A servo motor's rotor core is a pack of loose sheets, 100 mm across and 110 long, which needs closing at both ends with the same part. Per year: 6000.
- Six M5 rods on a 68 mm circle, the first 30° from the key, pull the pack together with lock nuts 8 mm across flats.
- The pack slides onto a 50.04 mm shaft seat over a key 14 mm wide that stands 3.5 mm proud.
- The front plate stops against a shaft collar 56 mm across, whose face lies 5 mm from the pack's end.
- Magnets on the core reach 107.5 mm diameter. A glass bandage is wound over them and runs 9 mm past each end of the pack; its ends need support.
- A steel brake hub turns with the rotor, 11.5 mm from the pack's end.
- The part must not carry flux from one magnet to the next.
- Speed 2000 rpm rated and 2700 rpm at most, temperature to about 130 °C.

Magnets of opposite polarity end right at this plate, so it must not be magnetic. Die-cast A380 meets that, is light, and forms plate and lip in one shot.

The plate is 5 mm thick under the nuts. Round its edge a lip runs out to 10 mm from the pack, 1 mm more than the bandage and 1.5 mm short of the brake hub. Outside it measures 107.4 mm at the pack and tapers slightly for draft, so the bandage runs on from the magnets almost without a step. Inside, the lip is about 98 to 99 mm across, well clear of the nuts.

The bore is turned to 50.1 mm, a slip fit, because the sheets do the gripping. The broached keyway lets the front plate pass over the key as the pack goes on. The rear plate does not need it, but one part serves both ends.

CAD program (CadQuery, mm):

```python
"""Rotor end plate."""

import cadquery as cq

LEAD_IN = 0.5
CLEARANCE = {3: 3.4, 4: 4.5, 5: 5.5, 8: 9}
POLES = 6
MAGNET_OD = 107.5
CORE_BORE = 50
ROD_CIRCLE = 68
CORE_KEYWAY_W = 14.1
END_PLATE_T = 5
END_PLATE_PLAY = 0.1
END_LIP_H = 10
END_LIP_ID = 99
CORE_KEY = (14, 9, 5.5, 100, 145)


def hub_keyway(bore, key):
    """How far from the axis a DIN 6885 keyway reaches in a hub."""
    return bore / 2 + key[1] - key[2] + 0.3


END_PLATE_R = (CORE_BORE + END_PLATE_PLAY) / 2
END_PLATE_BORE = [(END_PLATE_R + LEAD_IN, 0), (END_PLATE_R, LEAD_IN), (END_PLATE_R, END_PLATE_T - LEAD_IN), (END_PLATE_R + LEAD_IN, END_PLATE_T)]
END_PLATE_LIP = [(END_LIP_ID / 2 - 0.4, END_PLATE_T), (END_LIP_ID / 2, END_LIP_H), (MAGNET_OD / 2 - 0.3, END_LIP_H), (MAGNET_OD / 2 - 0.05, 0)]


def make_rotor_end_plate():
    """Its lip carries the end of the bandage."""
    plate = (
        cq.Workplane("XZ")
        .polyline(END_PLATE_BORE + END_PLATE_LIP)
        .close()
        .revolve(360, (0, 0), (0, 1))
        # the inner corner at the foot of the lip
        .edges(cq.selectors.RadiusNthSelector(2))
        .fillet(1)
    )
    keyway = cq.Workplane("XY").box(
        hub_keyway(CORE_BORE, CORE_KEY), CORE_KEYWAY_W, END_PLATE_T, centered=(False, True, False)
    )
    rods = (
        cq.Workplane("XY")
        .polarArray(ROD_CIRCLE / 2, 30, 360, POLES)
        .circle(CLEARANCE[5] / 2)
        .extrude(END_PLATE_T)
    )
    return plate.cut(keyway).cut(rods)


result = make_rotor_end_plate()
```
